A rubber diaphragm in a water valve would balloon under pressure by itself. It needs a reinforcement that carries the tension and still rolls. Heights are from the middle of the diaphragm's flat centre.

- The rubber wall is 1.3 mm thick overall, and the reinforcement lies flush in its underside.
- The wall is flat from a 12.9 mm hole to a 35 mm foot, rises 4.85 mm to a 45 mm fold, then runs flat outward. Bends are 2.5 mm at mid-thickness.
- The centre is clamped between washers 32 mm across. The rim is clamped on a lip 47 to 50 mm across, and a rubber bead 49.9 to 54.3 mm across is moulded beneath it.
- Tension: about 7 N per mm of width at 10.3 bar.
- The centre moves 9 mm each way at every opening.
- No cut edge at the rim may lie open to the water.
- Yearly need: 20,000.

The tension calls for fibre and the rolling for a thin layer, so this is a woven polyester 0.4 mm thick, skim coated with EPDM so that the moulded rubber bonds to it. At 7 N per mm the stress is 7 / 0.4 = 17.5 MPa.

Flat cloth would have to be drawn into the dish by the moulding pressure and could crease. It is therefore heat set over a dished pad first, to the underside's own curves, and then trimmed.

The inner edge is at 12.9 mm, so the washers grip it over almost 10 mm of radius. The outer edge is at 52.5 mm. That carries the cloth 1.25 mm past the lip into the root of the bead, and 0.9 mm of the bead's rubber is left beyond it to cover the cut threads.

The part in OpenSCAD (millimetres):

```openscad
// Diaphragm ply.

$fn = 192;

JOINT_Z = 40.5;
FLOOR_Z = 31;
REGISTER_H = 1.5;
SUPPORT_T = 2;
SPACER_D = 13;
SPACER_T = 1.2;  // lets the washers nip the diaphragm's web by 0.1
WEB_T = 1.3;
WEB_GAP = 1.1;
STRETCH = 0.1;
DISH_D = 35;  // the foot of its wall
FOLD_D = 45;  // the top of its wall
FOLD_R = 2.5;
PLY_D = 52.5;
PLY_T = 0.4;  // the fabric on its underside bears 7 N a mm at 10.3 bar
CLAMP_Z = JOINT_Z - REGISTER_H;
SPACER_Z = FLOOR_Z + SUPPORT_T;
WEB_Z = SPACER_Z + SPACER_T / 2;
DISH_H = CLAMP_Z - WEB_GAP / 2 - WEB_Z;

low = -WEB_T / 2;
high = PLY_T - WEB_T / 2;
outer_d = PLY_D;

hole = (SPACER_D - STRETCH) / 2;
foot = DISH_D / 2;
fold = FOLD_D / 2;
slope = atan2(DISH_H, fold - foot);
lean = tan(slope / 2);

function arc(centre, r, from, to) =
    let (steps = ceil($fn * abs(to - from) / 360))
    [for (i = [0:steps])
        let (a = from + (to - from) * i / steps)
        centre + r * [cos(a), sin(a)]];

// round the foot and the fold on both sides
function side(z) = concat(
    [[hole, z]],
    arc([foot - FOLD_R * lean, FOLD_R], FOLD_R - z, -90, slope - 90),
    arc([fold + FOLD_R * lean, DISH_H - FOLD_R], FOLD_R + z, slope + 90, 90),
    [[outer_d / 2, DISH_H + z]]
);

under = side(low);
over = side(high);

module layer() {
    rotate_extrude()
        polygon(concat(under, [for (i = [len(over) - 1:-1:0]) over[i]]));
}

layer();
```
